- Closes a service opening in the flat deck of a hospital cart. Fuses and mains terminals lie below it.
- Datum: the opening's centre. The opening is 332 mm across and 140 mm front to back, in painted steel sheet 1.5 mm thick.
- Flat deck around it: 225 mm to each side, 110 mm to the front and rear.
- Anything conductive must be earthed. A wire with an M4 ring terminal comes up 60 mm right of centre and 30 mm behind it.
- Someone may lean on the middle with 200 N.
- It is wiped with disinfectant, and only a tool may open it.
- 60 a year.

A flat plate is enough here, and laser-cut DC01 needs no tool. At 360 x 180 mm it laps the deck by 14 mm at the sides and 20 mm at front and rear. The wider laps take the four M4 screws, at 240 x 160 mm, in 5 mm holes that forgive the position of the nuts.

The thickness is 1.5 mm. With 200 N in the middle, a plate resting on its edges gives 0.18 x 200 x 140²/(210,000 x 1.5³) = 1 mm, which a cover can bear.

Steel over mains terminals has to be earthed, so a 4 mm hole at the wire's place takes a press-in stud. The stud's thread and a land 12 mm across around it, on the underside, are masked from the powder coat, because paint under the ring terminal would insulate it. The corners have a radius of 12 mm. The outer edges are broken by 0.3 mm, for the hands that lift it and for the powder coat. Round holes stay square-edged, as the stud needs.

CAD program (FreeCAD, mm):

```python
"""Deck lid. The opening's centre lies at x = 0, y = 170; seen from the front, x runs to the right and y to the rear. The lid rests on the deck at z = 0."""

import FreeCAD as App
import Part
from FreeCAD import Vector

CLEAR = {3: 3.4, 4: 4.5, 5: 5.5, 6: 6.6, 8: 9, 10: 11, 12: 12.5}
EDGE_BREAK = 0.3
HOOD_T = 1.5
LID = (360, 180)
LID_Y = 170
LID_PITCH = (240, 160)
LID_EARTH_AT = (60, 200)


def corners(width, height, centre=(0, 0)):
    return [(centre[0] + i * width / 2, centre[1] + j * height / 2) for i in (-1, 1) for j in (-1, 1)]


def circles(points, d):
    """Round holes through the sheet, as cylinders to cut."""
    return [Part.makeCylinder(d / 2, HOOD_T + 2, Vector(x, y, -1)) for x, y in points]


def break_edges(sheet, size, holes=False):
    """Breaks the cut edges on both sides of the sheet; round holes only if asked, as clinch nuts and studs need them square."""
    cut = [e for e in sheet.Edges
           if abs(e.CenterOfMass.z - HOOD_T / 2) > HOOD_T / 4
           and (holes or len(e.Vertexes) > 1)]
    return sheet.makeChamfer(size, cut) if size else sheet


LID_SCREWS = corners(*LID_PITCH, (0, LID_Y))

lid = Part.makeBox(LID[0], LID[1], HOOD_T, Vector(-LID[0] / 2, LID_Y - LID[1] / 2, 0))
upright = [e for e in lid.Edges if abs(e.CenterOfMass.z - HOOD_T / 2) < HOOD_T / 4]
lid = lid.makeFillet(12, upright)
lid = lid.cut(circles(LID_SCREWS, CLEAR[4] + 0.5) + circles([LID_EARTH_AT], 4))
lid = break_edges(lid, EDGE_BREAK)

result = lid
Part.show(result)
```
